- Front cover of a robot's upper column and neck, past which a head nods.
- Datum: the head's tilt axis, 800 mm above the floor. The rear cover meets this one in the upright plane through it.
- Lower cover: its edge rises forward at 30 degrees from 274.4 mm below the axis, with a 4 mm deep rebate behind a 1.4 mm skin.
- Rear cover: 4 mm lips at 262 to 145 mm and 55 mm below the axis to 15 mm above. One screw comes forward from it on the centre line, 78 mm below the axis; its seat is 6 mm behind the plane.
- Rail: fixings 45 mm either side, 188 mm below and 62 mm ahead.
- Two head arms, 8 mm thick and 18 mm high, 31.2 mm either side, swing from 17 degrees down to 42 up. Three 3 mm leads pass 39.5 to 49.5 mm to the right.
- The head's collar passes 36.5 mm from the axis and, with the head level, ends 13 mm below it. No finger may enter.
- A depth camera, dipped 15 degrees, looks out 160 mm below, its lenses within 33 mm either side. A clear window 2 mm thick is glued into its opening from the front.
- 2,000 a year.

Fingers decide the neck. Its top is rounded about the tilt axis at roughly 34 mm, so the head's collar passes about 3 mm from it as the head nods.

The arms need two slots. Each is 9.6 mm wide at its root, 0.8 mm clear of the arm on each side, and tall enough for the whole swing. A third slot passes the leads. Only about 2 mm of wall is left between it and the right arm's slot, so I choose PC-ABS, which is tougher than plain ABS.

Left bare, the slots would let a finger in. With the head fully up, each arm's slot stands open below the arm, 10 mm wide and some 39 mm high, and the leads' slot below the collar, nearly 12 mm wide and 23 mm high. As the head comes down, the collar's edge could crush a finger in the leads' slot. The arms' slots end 24 mm below the axis, where the arms' tips still pass at their lowest as this cover goes on.

The rest must be closed from behind before this cover is made. I ask the head arms' designer for a flexible strip hung from each arm's underside, of 0.5 mm polyester and 47 mm long, that slides close behind the wall. It laps 2 mm past the slot, but only 1.5 mm toward the middle, where the head's bearing plates stand 24.3 mm either side. The right one covers the leads' slot too, and beside the arm it reaches up to just under the leads.

The strips' edges must run in a guide, or a finger would push them inward. I ask the same designer for it: one PC-ABS moulding with windows like the slots, at most 2.5 mm deep before the bearing plates, and with a bar 5 mm deep between the two right-hand windows. Two pegs behind this cover's wall place it, and it is glued there with the strips inside. Once the cover is on, each strip's top is folded forward under its arm and screwed flush. No gap over 4 mm may be left. The model has neither the strips nor their guide yet, and without them a finger can still enter.

The slots and the camera's 85 × 25 mm opening all widen forward, so one straight mould opening forms them without slides. The wall is 3 mm.

A 4 mm lip at the lower edge drops into the lower cover's rebate and ends 0.4 mm above its floor. The sides have rebates for the rear cover's lips, with ribs behind them. Two thin bosses meet the rail. A third, on the centre line, reaches back 6 mm past the seam to take the rear cover's screw, which ties the neck together.

CAD program (CadQuery, mm):

```python
"""Chest. The origin is on the floor at the robot's middle, with x to the right, y forward and z up.
The head's tilt axis lies at y = 10, z = 800."""

import math
import cadquery as cq

WALL = 3
DRAFT = 0.6
SEAM = 0.4
SKIN_BOSS_D, SKIN_PILOT_D, GUSSET_T, GUSSET_LEAN = 5.8, 2.4, 1.2, 16  # for 2.9 tapping screws, thin enough to leave no sink in a face that shows
BASE_R = 205
BASE_TOP = 156
PARTING = 10
COLUMN = [
    (174, 171, 181, 161, 2.1, 1.95),
    (184, 171, 181, 161, 2.1, 1.95),
    (193, 166, 176, 156, 2.1, 1.95),
    (206, 155, 165, 145, 2.1, 1.95),
    (225, 138, 148, 129, 2.1, 2),
    (250, 120, 130, 112, 2.1, 2),
    (285, 105, 113, 97, 2.1, 2.1),
    (330, 98, 103, 87, 2.1, 2.2),
    (380, 97, 100, 83, 2.2, 2.3),
    (450, 100, 96, 82, 2.4, 2.4),
    (526, 102, 94, 82, 2.5, 2.5),
    (610, 104, 92, 82, 2.6, 2.5),
    (666, 106, 90, 82, 2.7, 2.5),
    (680, 106, 88, 81, 2.7, 2.5),
    (690, 99, 74, 66, 3, 2.7),
    (702, 90, 56, 38, 3.6, 3.2),
    (712, 84, 47, 19, 4.2, 3.8),
    (724, 81, 44, 13, 4.6, 4),
    (745, 78, 41, 18, 5, 4),
    (775, 76, 37, 27, 5, 4),
    (796, 71, 34, 33, 4.6, 4),
    (809, 66, 32, 32, 4.2, 4),
    (819, 60, 28, 28, 4, 4),
    (827, 53, 20, 20, 4, 4),
    (832, 45, 11, 11, 4, 4),
    (834, 38, 3, 3, 4, 4),
]
CROWN_Z = COLUMN[-1][0]
FACET_Y, FACET_Z, FACET_LEAN = -64, 400, 4.5
FACET_FOOT, FACET_LEDGE = (-102, 280), (-132, 262)
SHIELD_EDGE = [(0, 382), (20, 383), (37, 388), (53, 403), (68, 442), (81, 492), (91, 516), (104, 526), (122, 531)]
BIB_Z, BIB_RISE = 526, 30  # the front seam
LAP, LAP_SKIN, LAP_PLAY = 4, 1.4, 0.2  # at every seam a lip of half the wall lies in a rebate of the next shell
SHIELD_LIPS = [(538, 655), (745, 815)]
KEY_T = 1.2
KEY_REACH = 7.5
CHEST_KEYS = (555, 640, 780)
CHEST_WINDOW_Z, CHEST_WINDOW = 640, (84, 24)
PIVOT = (0, PARTING, 800)
SPINE = (40, 60)
BOSS_X = 45
FRONT_RAIL_Y = 72
CHEST_BOSS_Z = 612
NECK_BOSS_Z, NECK_BOSS_Y = 722, 4
GUIDE_PEGS, GUIDE_PEG = [(-17, 778), (17, 778)], (2, 2)  # they place the glued guide of the arms' finger strips: diameter, height
YOKE_X = SPINE[0] / 2 + 0.3
YOKE_T = 4
BEARING_W = 5
BEARING_FLANGE = (18, 1.1)
BEARING_X = YOKE_X + YOKE_T + BEARING_FLANGE[1] - BEARING_W
WAVE_WASHER = (10.5, 8.1, 0.2, 0.8)  # the washer between bearing and head arm: outside, bore, strip, fitted height
ARM_X = BEARING_X + BEARING_W + WAVE_WASHER[3]
ARM_T = 8
ARM_STEP = (10.4, 1)
ARM_MID = ARM_X + ARM_STEP[1] + ARM_T / 2
HEAD_CABLE_X = 44.5
HEAD_CABLE_SLOT = 12
RIGHT = (1, 0, 0)


def tan(degrees):
    return math.tan(math.radians(degrees))


def polar(radius, degrees):
    return radius * math.cos(math.radians(degrees)), radius * math.sin(math.radians(degrees))


def cone(start, end, d, draft=DRAFT):
    """A drafted boss or pin: d across at start, growing toward end, or shrinking with a negative draft."""
    run = cq.Vector(end) - cq.Vector(start)
    return cq.Workplane(obj=cq.Solid.makeCone(d / 2, d / 2 + run.Length * tan(draft), run.Length, cq.Vector(start), run))


def bar(x, y, z, width, height, length, draft=DRAFT, lean=0):
    """A drafted bar that runs forward from (x, y, z): width by height there, growing, or shrinking with a negative draft."""
    c, s = polar(1, lean)
    grow = 2 * length * tan(draft)
    return (
        cq.Workplane(cq.Plane((x, y, z), (c, 0, s), (0, 1, 0)))
        .rect(width, height)
        .workplane(offset=length)
        .rect(width + grow, height + grow)
        .loft(ruled=True)
    )


def facet_y(z):
    return FACET_Y + (z - FACET_Z) * tan(FACET_LEAN)


def smooth(rows, z):
    """The row at height z, on curves that pass through the given rows and never overshoot them."""
    k = min(max(sum(row[0] <= z for row in rows) - 1, 0), len(rows) - 2)
    step = rows[k + 1][0] - rows[k][0]
    t = min(max((z - rows[k][0]) / step, 0), 1)

    def slope(i, c):
        p, q = ((rows[j + 1][c] - rows[j][c]) / (rows[j + 1][0] - rows[j][0]) for j in (max(i - 1, 0), min(i, len(rows) - 2)))
        return step * 2 * p * q / (p + q) if p * q > 0 else 0

    return [(1 - t) ** 2 * ((1 + 2 * t) * rows[k][c] + t * slope(k, c)) + t * t * ((3 - 2 * t) * rows[k + 1][c] + (t - 1) * slope(k + 1, c)) for c in range(1, len(rows[0]))]


def half_body(rows, side, seam, low, high, wall=0, pitch=11, reach=0):
    """A smooth solid through rows (z, half width, depth, fullness), before (side 1) or behind (-1) the plane y = seam.
    With a wall it is the room inside, and ends 1 past that plane, or runs on with its draft by reach."""

    def row(z):
        around = [(smooth(rows, z + dz), across_wall) for across_wall, dz in (polar(wall, a) for a in range(-90, 91, 10))]
        return z, min(r[0] - w for r, w in around), min(r[1] - w for r, w in around), smooth(rows, z)[2]

    fine = [row(low + (high - low) * k / 600) for k in range(601)]
    run = [0]
    for a, b in zip(fine, fine[1:]):
        run.append(run[-1] + math.hypot(b[0] - a[0], max(abs(b[1] - a[1]), abs(b[2] - a[2]))))
    count = round(run[-1] / pitch)
    heights = [(s, r[0]) for s, r in zip(run, fine)]
    levels = [row(smooth(heights, run[-1] * k / count)[0]) for k in range(count + 1)]
    sections = []
    for k, (z, half, depth, fullness) in enumerate(levels):
        below, above = levels[max(k - 1, 0)], levels[min(k + 1, count)]
        lean = tan(2 * DRAFT) * min(math.hypot(1, (above[1] - below[1]) / (above[0] - below[0])), 4)
        pull = (8 * 2 ** (-1 / fullness) - 4) / 3
        quarter = [(half, -bool(wall)), (half - lean * pull * depth, pull * depth), (pull * half * (1 - lean * depth / half), depth)]
        poles = [cq.Vector(x, seam + side * y, z) for x, y in quarter + [(-x, y) for x, y in quarter[::-1]]]
        p0, p1, p2, p3, p4, p5 = poles
        curve = cq.Edge.makeSpline(
            [p0, (p2 + p3) * 0.5, p5],
            tangents=[(p1 - p0) * 3, (p3 - p2) * 1.5, (p5 - p4) * 3],
            parameters=[0.0, 1.0, 2.0],
            scale=False,
        )
        beyond = [cq.Vector(s * (half + lean * reach), seam - side * (1 + reach), z) for s in (-1, 1) if reach]
        closing = [p5, *beyond, p0]
        sections.append(cq.Wire.assembleEdges([curve, *map(cq.Edge.makeLine, closing, closing[1:])]))
    return cq.Workplane(obj=cq.Solid.makeLoft(sections))


def facet_cut(wall):
    """What the flat of the back takes off the column."""
    start = (FACET_Y + wall, FACET_Z)
    top = (facet_y(CROWN_Z) + wall, CROWN_Z)
    foot = (FACET_FOOT[0] + wall, FACET_FOOT[1] - wall / 2)
    ledge = (FACET_LEDGE[0], FACET_LEDGE[1] - wall * 1.4)
    return (
        cq.Workplane("YZ")
        .moveTo(*foot)
        .lineTo(*ledge)
        .lineTo(-BASE_R, ledge[1])
        .lineTo(-BASE_R, CROWN_Z)
        .lineTo(*top)
        .lineTo(*start)
        .tangentArcPoint(foot, relative=False)
        .close()
        .extrude(BASE_R, both=True)
    )


def column_body(side, wall=0):
    """The upper column behind (-1) or before (1) the side seam. With a wall, the room inside it."""
    rows = [(z, half, *((rear, full_rear) if side < 0 else (front, full_front))) for z, half, rear, front, full_rear, full_front in COLUMN]
    past, reach = 2 * bool(wall), (LAP + 2) * (side < 0 and wall >= WALL)
    low = (SHIELD_EDGE[0][1] if side < 0 else BIB_Z) - 12 - past
    body = half_body(rows, side, PARTING, low, CROWN_Z - wall, wall, 8, reach)
    return body.cut(facet_cut(wall)) if side < 0 else body


def above_bib(drop=0):
    """All that lies above the front seam, or above a plane lower by drop."""
    plane = cq.Plane((0, PARTING, BIB_Z - drop), RIGHT, (0, -tan(BIB_RISE), 1))
    return cq.Workplane(plane).rect(1000, 1000).extrude(1000)


def screw_boss(x, y, z, skin):
    """A boss that stands on the inside of skin and ends at y, cored down to the wall, with four gussets."""
    near, far = (x, y, z), (x, y + 35, z)
    return (
        bar(x, y + 1, z, 30, GUSSET_T, 33)
        .union(bar(x, y + 1, z, GUSSET_T, 30, 33))
        .intersect(cone(near, far, SKIN_BOSS_D - 2, GUSSET_LEAN))
        .union(cone(near, far, SKIN_BOSS_D))
        .cut(cone(near, far, SKIN_PILOT_D, -DRAFT))
        .intersect(skin)
    )


def seam_band(low, high, start, end):
    """The slice of the column between two heights, from start to end before the side seam."""
    return bar(0, PARTING + start, (low + high) / 2, 2 * BASE_R, high - low, end - start, -2)


def seam_rebate(low, high):
    return column_body(1, LAP_SKIN).intersect(seam_band(low - 1, high + 1, -0.5, LAP + SEAM))


def seam_keys(heights):
    """Ribs of a front shell, square to its wall, that reach behind the lip."""
    roots = column_body(1, WALL / 2).intersect(seam_band(BASE_TOP, CROWN_Z + 1, LAP + SEAM, BASE_R))
    room = column_body(-1, WALL + LAP_PLAY)
    keys = []
    for z in heights:
        slope = math.degrees(math.atan((smooth(COLUMN, z - 1)[0] - smooth(COLUMN, z + 1)[0]) / 2))
        for s in (-1, 1):
            key = bar(s * smooth(COLUMN, z)[0], PARTING + SEAM, z, 2 * KEY_REACH, KEY_T, 70, lean=s * slope)
            keys += [key.intersect(roots), key.intersect(room)]
    return keys


def chest_opening():
    length, height = CHEST_WINDOW
    grow = 2 * 35 * tan(1.5)
    return (
        cq.Workplane("XZ", origin=(0, FRONT_RAIL_Y, CHEST_WINDOW_Z))
        .slot2D(length, height)
        .workplane(offset=-35)
        .slot2D(length + grow, height + grow)
        .loft(ruled=True)
    )


def neck_slots():
    """The ways of the head's two arms and of its cables through the neck. Strips on the arms must close them to fingers from behind."""
    slots = []
    spread, rise = 1, 24
    for x, width, low, high in ((-ARM_MID, ARM_T + 1.6, -24, 26), (ARM_MID, ARM_T + 1.6, -24, 26), (HEAD_CABLE_X, HEAD_CABLE_SLOT - 1, -8, 24)):
        slots.append(
            cq.Workplane("XZ", origin=(0, PARTING + 12, PIVOT[2]))
            .moveTo(x, (low + high) / 2)
            .rect(width, high - low)
            .workplane(offset=12 - 40)
            .moveTo(x, (low + high + rise - spread) / 2)
            .rect(width + spread, high + rise - low + spread)
            .loft(ruled=True)
        )
    return slots


skin = column_body(1, WALL / 2)
shell = column_body(1).intersect(above_bib())
shell = shell.union(column_body(1, LAP_SKIN + LAP_PLAY).intersect(above_bib(LAP)))
shell = shell.cut(column_body(1, WALL))
for span in SHIELD_LIPS:
    shell = shell.cut(seam_rebate(*span))
shell = shell.intersect(cq.Workplane("XZ", origin=(0, PARTING + SEAM, 0)).rect(4 * BASE_R, 4 * CROWN_Z).extrude(-BASE_R))
for opening in [chest_opening(), *neck_slots()]:
    shell = shell.cut(opening)
for key in seam_keys(CHEST_KEYS):
    shell = shell.union(key)
for x in (-BOSS_X, BOSS_X):
    shell = shell.union(screw_boss(x, FRONT_RAIL_Y, CHEST_BOSS_Z, skin))
tip, root = (0, NECK_BOSS_Y, NECK_BOSS_Z), (0, PARTING + smooth(COLUMN, NECK_BOSS_Z)[2] - WALL / 2, NECK_BOSS_Z)
shell = shell.union(cone(tip, root, SKIN_BOSS_D).cut(cone(tip, root, SKIN_PILOT_D, -DRAFT)))
for x, z in GUIDE_PEGS:
    face = PARTING + smooth(COLUMN, z)[2]
    shell = shell.union(cone((x, face - WALL - GUIDE_PEG[1], z), (x, face - WALL / 2, z), GUIDE_PEG[0]))

result = shell
```
